In a servo motor the rear ball bearing fixes the shaft lengthwise. Its outer ring rests on a shoulder behind and needs holding from the front.

Datum: the ring's front face.
- Ring: 47 mm outside, 40 inside its shoulder, edges rounded by 0.8. Inner ring and seal must stay free.
- The housing face round it lies 0.15 mm behind the datum and has three M4 threads on a 60 mm circle, 120° apart.
- Pull on the ring: up to 343 N forward.
- Room: a cast bore of 76.7 mm. A brake body stands 3 mm before the datum outside a 70 mm circle, and 5 mm before it inside. Screw heads are 2.2 mm high.
- The shaft that passes through is 25 mm across.
- Yearly need: 30,000.

A flat ring does this job, pierced and blanked from S355 strip, tumbled and zinc-plated.

The bore is 41 mm. That clears the inner ring and seal, and still laps the outer ring by about 2 mm inside its rounded edge. The outside of 70 leaves over 3 mm all round in the housing, and 2.75 mm of metal outside each 4.5 mm screw hole.

It is 2 mm thick. With the heads it stands 4.2 mm high, under the brake body's 5. The pull comes to 343 / 3 = 114 N a screw, at a lever of about 7 mm. Over some 20 mm of width that is 114 × 7 × 6 / (20 × 2²) = 60 MPa, which leaves most of S355's strength for the clamping.

Since the bearing stands 0.15 mm proud, the screws bend the plate a little and keep the ring clamped.

The part in CadQuery (millimetres):

```python
"""Bearing retainer. Its z points to the rear, and its face at z = 2 lies on the bearing's outer ring."""

import cadquery as cq

CLEARANCE = {3: 3.4, 4: 4.5, 6: 6.6}  # ISO 273 medium
BOSS_PCD = 60
RETAINER_ANGLE = 90
SHOULDER_D = 41
RETAINER_D = 70
RETAINER_T = 2

result = (
    cq.Workplane("XY")
    .circle(RETAINER_D / 2)
    .circle(SHOULDER_D / 2)
    .polarArray(BOSS_PCD / 2, RETAINER_ANGLE, 360, 3)
    .circle(CLEARANCE[4] / 2)
    .extrude(RETAINER_T)
)
```
